A flat equipment box on a small vehicle has a floor and a deck 66 mm apart. Its four slanting sides must close the box and hold the two plates together.

- Measure along the side from its outer end. The free length is 150 mm, up to a gearbox.
- Floor holes for M4 countersunk screws: at 12 and 62 mm. Deck holes: at 12, 62 and 136 mm. All lie on one straight line, 5.5 mm in from the plates' edges.
- A steering rod passes through the side beyond 111 mm and sweeps up to 28 mm above the floor. Leave that open.
- The deck carries a tall mast, which puts up to 250 N of push or pull on any one screw.
- The sides come in left and right pairs; one part for all four positions is wanted.
- Yearly need: 600.

To tie two plates together at their edges, the side needs threads in its own edges. That sets the thickness: 8 mm plate leaves 2 mm beside an M4 thread. A thinner sheet with bent flanges would also work, but it would be handed and need nuts.

I laser-cut the outline from 6061-T6, 146 × 66 mm, and drill and tap the edges in a jig. The 66 mm height sets the spacing of floor and deck, so both edges must be straight. Holes lie in the middle of the thickness, which lets the same part face either way and serve all four sides.

The steering rod's opening is a notch, 40 long and 31 high, with an 8 mm radius in its inner corner. The rod keeps 5 mm from the notch's end, 3 mm from its top and 2 mm from the radius. The 35 mm left above it reaches on to the third deck screw. Threads are 10 mm deep; 250 N is a small load for M4 in this alloy.

The part in CadQuery (millimetres):

```python
"""Wall."""

import cadquery as cq

PITCH = {2.5: 0.45, 3: 0.5, 4: 0.7, 5: 0.8, 6: 1, 8: 1.25, 10: 1.5}  # ISO coarse threads
POINT = 0.3  # height of a 118 degree drill point over its diameter
BOX_H = 66
WALL_T = 8
WALL_L = 146
WALL_SCREWS = (12, 62, 136)
WALL_NOTCH = (106, 31)  # for the tie rod: from where along the wall, and how high


def tapped_hole(d, depth):
    """A blind tapped hole, along +Y from its mouth at the origin."""
    r = d / 2
    core, deeper = r - PITCH[d] / 2, depth + 2.5 * PITCH[d]
    return (
        cq.Workplane("XY")
        .polyline([(0, 0), (r, 0), (r, depth), (core, depth), (core, deeper), (0, deeper + 2 * core * POINT)])
        .close()
        .revolve(360, (0, 0, 0), (0, 1, 0))
    )


wall = (
    cq.Workplane("XY")
    .polyline([(0, 0), (WALL_NOTCH[0], 0), WALL_NOTCH, (WALL_L, WALL_NOTCH[1]), (WALL_L, BOX_H), (0, BOX_H)])
    .close()
    .extrude(WALL_T / 2, both=True)
)
wall = wall.edges(cq.selectors.NearestToPointSelector((*WALL_NOTCH, 0))).fillet(8)
wall = wall.edges(cq.selectors.NearestToPointSelector((WALL_L, WALL_NOTCH[1], 0))).fillet(3)

up = tapped_hole(4, 10)
down = up.rotate((0, 0, 0), (0, 0, 1), 180)
for s in WALL_SCREWS[:2]:
    wall = wall.cut(up.translate((s, 0, 0)))
for s in WALL_SCREWS:
    wall = wall.cut(down.translate((s, BOX_H, 0)))

result = wall
```
